Behind a window in a robot's forearm lie the plugs of two small motors. Design the lid for that window.

The window is 68 × 72 mm with 8 mm corners, centred on a flat milled pad of about 91 × 94 mm on an aluminium casting. A flat rubber gasket, 1.5 mm thick, lies between pad and lid, follows the lid's outline and has to be squeezed evenly to about 1.2 mm.

The welding torch's cable passes close by, and the place gets spatter, dust and splashes (IP54). There is no pressure inside and no load from outside. A fitter opens the lid in the cell when a motor is changed. The robot is built 400 times a year, with one lid each.

Even squeeze is the real task, since a lid that bows between its screws leaks there. I use flat 5052-H32 sheet, 3 mm thick, held by eight M3 screws: one at each corner and one in the middle of each side. They stand about 40 mm apart all round.

The outline is 90 × 94 mm with 5 mm corners, nearly the whole pad. It leaves a rim of 11 mm round the window on all four sides. The screw holes, 3.4 mm wide, run along the middle of that rim on a rectangle of 79 × 83 mm, so the gasket has the same width of rubber on both sides of the middle screws, and more inside the corner ones.

Outline and holes come from one laser cut; there is nothing to bend or mill. The aluminium is painted with the arm's colour against weather and spatter. Whether the squeeze is even enough for IP54 is to be tested.

The part in FreeCAD (millimetres):

```python
"""Service cover."""

import math
import FreeCAD as App
import Part
from FreeCAD import Vector

CLEARANCE = {3: 3.4, 4: 4.5, 5: 5.5, 6: 6.6, 8: 9, 10: 11, 12: 14, 16: 18}


def polar(r, angle, centre=(0, 0)):
    return centre[0] + r * math.cos(math.radians(angle)), centre[1] + r * math.sin(math.radians(angle))


def circle_of(d, count, start=0, centre=(0, 0)):
    return [polar(d / 2, start + k * 360 / count, centre) for k in range(count)]


def corners(w, h, centre=(0, 0)):
    return [(centre[0] + a * w / 2, centre[1] + b * h / 2) for a, b in ((1, 1), (-1, 1), (-1, -1), (1, -1))]


SERVICE_COVER = (90, 94, 5)
SERVICE_COVER_T = 3
SERVICE_SCREWS_AT = corners(79, 83) + circle_of(79, 2) + circle_of(83, 2, 90)

width, height, radius = SERVICE_COVER
cover = Part.makeBox(width, height, SERVICE_COVER_T, Vector(-width / 2, -height / 2, 0))
upright = [e for e in cover.Edges if e.BoundBox.ZLength > SERVICE_COVER_T / 2]
cover = cover.makeFillet(radius, upright)

holes = [
    Part.makeCylinder(CLEARANCE[3] / 2, SERVICE_COVER_T + 2, Vector(x, y, -1))
    for x, y in SERVICE_SCREWS_AT
]
cover = cover.cut(holes)

result = cover
Part.show(result)
```
